We need the second limb of a rover's suspension arm, 96 a year. It joins the rear pivot to the arm's main bar.

Datum: front pivot centre, x outboard, y to the rear, z up.
- Main bar: steel, 25 mm round, on y = 0 from x = 30 to 168. Your part ends on it.
- Rear pivot on y = 100. Its threaded plug has a 25 mm collar with its face at x = 34, and a spigot, turned to suit, that reaches 20 mm into your part.
- Damper eye, on half of the arms, at x = 127, y = 50, 38 mm above the arm. Two 6 mm lugs, centred 17 mm either side of y = 50, stand on your part and need it straight there.

Worst load, on a hard bump: 1.3 kN up and 1.4 kN inboard at the rear pivot; 2.6 kN down and 2.8 kN outboard at the damper eye. Outdoors, with stones and wet sand.

The spigot wants a hollow limb, and the path from y = 100 to the bar wants one bend. So I take 25 x 3 tube in S355, which welds readily to the bar.

It leaves the collar straight for 37.5 mm, enough for the 20 mm spigot. It then bends 65° at 50 mm radius and meets the bar at x = 150. The straight after the bend runs 78 mm from the bar's axis, and the outer lug's middle ends at 77, so both lugs sit on practically straight tube.

The worst section is at the lug nearer the bar, at y = 33, where the tube's axis is at x = 135. It carries 1.3 × 135 + 2.8 × 38 − 2.6 × 8 = 261 Nm about y, 1.3 × 67 − 2.6 × 17 = 43 Nm about x and 1.4 × 67 − 2.8 × 17 = 46 Nm about z. At 65° that makes 218 Nm of torsion and 156 Nm of bending, together about 240 MPa against 355. On the bar's axis 242 Nm about y are left, about 210 MPa. A 2 mm wall would see about 320 MPa at the lug, too close for a welded joint.

The end is notched at 25.2 mm, so it seats round the bar before welding.

CAD program (CadQuery, mm):

```python
"""Wishbone brace. Lies as in the wishbone: the leg runs along x from the front pivot."""

from math import cos, radians, sin, tan
import cadquery as cq

PIVOT_SPAN = 100
ARM = 198
TUBE_D, TUBE_WALL, TUBE_START, BUNG_COLLAR = 25, 3, 30, 4
BRACE_MEETS, BRACE_ANGLE, BRACE_R = 150, 65, 50
BRACE_CORNER = BRACE_MEETS - PIVOT_SPAN / tan(radians(BRACE_ANGLE))
BRACE_TANGENT = BRACE_R * tan(radians(BRACE_ANGLE / 2))
BRACE_FIRST = BRACE_CORNER - BRACE_TANGENT - TUBE_START - BUNG_COLLAR
BRACE_SECOND = PIVOT_SPAN / sin(radians(BRACE_ANGLE)) - BRACE_TANGENT - 5

start = (TUBE_START + BUNG_COLLAR, PIVOT_SPAN)
bend = (
    BRACE_R * sin(radians(BRACE_ANGLE)),
    -BRACE_R * (1 - cos(radians(BRACE_ANGLE))),
)
path = (
    cq.Workplane("XY")
    .moveTo(*start)
    .hLine(BRACE_FIRST)
    .tangentArcPoint(bend, relative=True)
    .polarLine(BRACE_SECOND, -BRACE_ANGLE)
)
brace = (
    cq.Workplane("YZ", origin=(*start, 0))
    .circle(TUBE_D / 2)
    .circle(TUBE_D / 2 - TUBE_WALL)
    .sweep(path)
)
leg = cq.Workplane("YZ").circle((TUBE_D + 0.2) / 2).extrude(ARM)

result = brace.cut(leg)  # notch for the leg
```
